Needed: the fixed axle on which a pump impeller turns at 3,440 rpm, lubricated only by the pumped fresh or salt water. The impeller's bore is 6.5 mm. Two plastic sockets, each 6.5 mm in diameter and 8 mm deep, hold the ends; their floors are 72 mm apart. The rear socket has a flat 2.45 mm off the axis, the front one is round with a 2 mm entry cone. A thrust washer 2.5 mm thick stands at the mouth of each socket and must not turn; its hole has a flat 2.5 mm off the axis. The side load from the impeller is put at 30 N. The owner may replace the axle, and 4,000 pumps are built each year.

The axle is a bearing surface in salt water, so hardness and corrosion decide. I choose alumina, pressed, fired and ground to 6.4 mm. That gives the impeller 0.1 mm of play for its water film.

Alumina is brittle, so I check bending. The free span between the sockets is 58 mm, counting the cone as no support. With 30 N at mid-span, the stress is 30 × 58 / 4 / 25.7 mm³ = 17 MPa, far below what alumina bears.

The length is 71.2 mm. The missing 0.8 mm keeps the cover from squeezing the axle between the two socket floors.

Each end has a flat 2.4 mm off the axis and 10.8 mm long, which passes through socket and washer. The rear flat locks the axle in its socket, and both flats hold the washers. As the ends are alike, the owner can fit it either way round. Chamfers of 0.4 mm protect the edges.

The model, in FreeCAD:

```python
"""Spindle. The housing holds it by the rear flat, and each flat keeps a thrust washer from turning"""

import FreeCAD as App
import Part
from FreeCAD import Vector

BRACKET_AT, BRACKET_L = -12, 67  # each ..._AT is a place along the pump's axis, forward from the front face of the motor's epoxy body
HOUSING_AT = BRACKET_AT + BRACKET_L
HOUSING_L = 25
CUP_DEPTH = 37
COVER_AT = HOUSING_AT + HOUSING_L
SPIDER_DEPTH = 6
SPINDLE_D = 6.4
SPINDLE_FLAT = 2.4
SOCKET_DEPTH = 8
SPINDLE_FLOAT = 0.8
WASHER_T = 2.5
FLAT_L = SOCKET_DEPTH + WASHER_T + 0.3
REAR_WASHER_AT = HOUSING_AT - CUP_DEPTH
SPINDLE_AT = REAR_WASHER_AT - SOCKET_DEPTH
SPINDLE_L = COVER_AT - SPIDER_DEPTH + SOCKET_DEPTH - SPINDLE_FLOAT - SPINDLE_AT
stock = 0

spindle = Part.makeCylinder(SPINDLE_D / 2 + stock, SPINDLE_L)
spindle = spindle.makeChamfer(0.4 + stock, [e for e in spindle.Edges if isinstance(e.Curve, Part.Circle)])
for end in (0, SPINDLE_L):
    spindle = spindle.cut(
        Part.makeBox(SPINDLE_D, SPINDLE_D, 2 * FLAT_L, Vector(-SPINDLE_D / 2, SPINDLE_FLAT, end - FLAT_L))
    )

result = spindle
Part.show(result)
```
